Two of these carry an operator console beside a machine cabinet, so 60 are made a year. The console weighs about 6 kg with its middle 80 mm out from the cabinet wall, and an operator may lean on its outer edge, 250 mm out, with 200 N. The two brackets' screw planes are 85 mm apart, and the console's middle lies between them, 7 mm from the front one. The wall offers each bracket two M8 threads, one above the other, 678 and 704 mm over the floor. The console's flat bottom lies at 800 mm and has two holes for M5 screws per bracket, 30 and 110 mm out from the wall, in the same upright plane as the M8 threads. Hands and sleeves brush past in a dry factory hall.

The front bracket stands almost under the console's middle, so it is reckoned to take the whole load: 200 N × 0.25 m + 60 N × 0.08 m = 55 N·m. One folded piece of 5 mm stainless 304 takes it: an upright web with one flange against the wall and one under the console. It needs no welding and no paint that sleeves would wear off.

Both flanges are 42 mm wide and hold their screws in one plane, 23 mm beside the web. The upper M8 lies 40 mm above the wall flange's foot, so it pulls with 55 / 0.04 = 1380 N. Over the 23 mm lever that bends the flange, 53 mm high, to 1380 × 23 / (53 × 5² / 6) = 144 MPa, against a yield of about 205.

The M5 threads are tapped in the top flange, so the console is screwed down from inside. The web's lowest corner is rounded to 25 mm, and the piece is tumbled.

The part in FreeCAD (millimetres):

```python
"""Console bracket. The wall's face is x = 500, with x running outward; y is the height over the floor, and the web lies on z = 0."""

import math

import FreeCAD as App
import Part
from FreeCAD import Vector

X, Y, Z = Vector(1, 0, 0), Vector(0, 1, 0), Vector(0, 0, 1)
CLEAR = {4: 4.5, 5: 5.5, 6: 6.6, 8: 9, 10: 11, 12: 13.5}
HALF = 500
DECK_Z = 730
DECK_T = 12
UNDER = DECK_Z - DECK_T
CONSOLE_Z = 800
BRACKET_T = 5
BRACKET_R = 7
BRACKET_FLANGE = 42
BRACKET_SCREW_Z, BRACKET_SCREW_X, BRACKET_SCREW_Y = (678, 704), (530, 610), 28


def outline(*corners):
    """A polygon."""
    points = [Vector(*corner) for corner in corners]
    return Part.Face(Part.makePolygon(points + points[:1]))


def drilled(d, depth, places, direction):
    return [Part.makeCylinder(d / 2, depth, place, direction) for place in places]


def flange(a, b, t, height, r):
    """A square bend down on the edge a to b of a sheet that lies on z = 0 to its left."""
    a, b = Vector(*a), Vector(*b)
    along, big = (b - a).normalize(), r + t
    out = along.cross(Z)
    s = math.sqrt(0.5)

    def at(u, v):
        return a + out * u + Z * (t - v)

    profile = Part.Wire([
        Part.makeLine(at(0, t), at(0, 0)),
        Part.Arc(at(0, 0), at(big * s, big - big * s), at(big, big)).toShape(),
        Part.makeLine(at(big, big), at(big, height)),
        Part.makeLine(at(big, height), at(r, height)),
        Part.makeLine(at(r, height), at(r, big)),
        Part.Arc(at(r, big), at(r * s, big - r * s), at(0, t)).toShape(),
    ])
    return Part.Face(profile).extrude(b - a)


bend = BRACKET_T + BRACKET_R
x, top = HALF + bend, CONSOLE_Z - bend

web = outline((x, 664), (588, 646), (630, top), (x + 6, top), (x + 6, UNDER - 1), (x, UNDER - 1))
web = web.extrude(Z * BRACKET_T)
web = web.makeFillet(25, [min(web.Edges, key=lambda e: e.CenterOfMass.y)])

bracket = web.multiFuse([
    flange((x, UNDER - 1), (x, 664), BRACKET_T, BRACKET_FLANGE, BRACKET_R),
    flange((630, top), (x + 6, top), BRACKET_T, BRACKET_FLANGE, BRACKET_R),
]).removeSplitter()

holes = drilled(CLEAR[8], BRACKET_T, [Vector(HALF, z, BRACKET_T - BRACKET_SCREW_Y) for z in BRACKET_SCREW_Z], X)
holes += drilled(5, BRACKET_T, [Vector(u, CONSOLE_Z, BRACKET_T - BRACKET_SCREW_Y) for u in BRACKET_SCREW_X], -Y)

result = bracket.cut(holes)
Part.show(result)
```
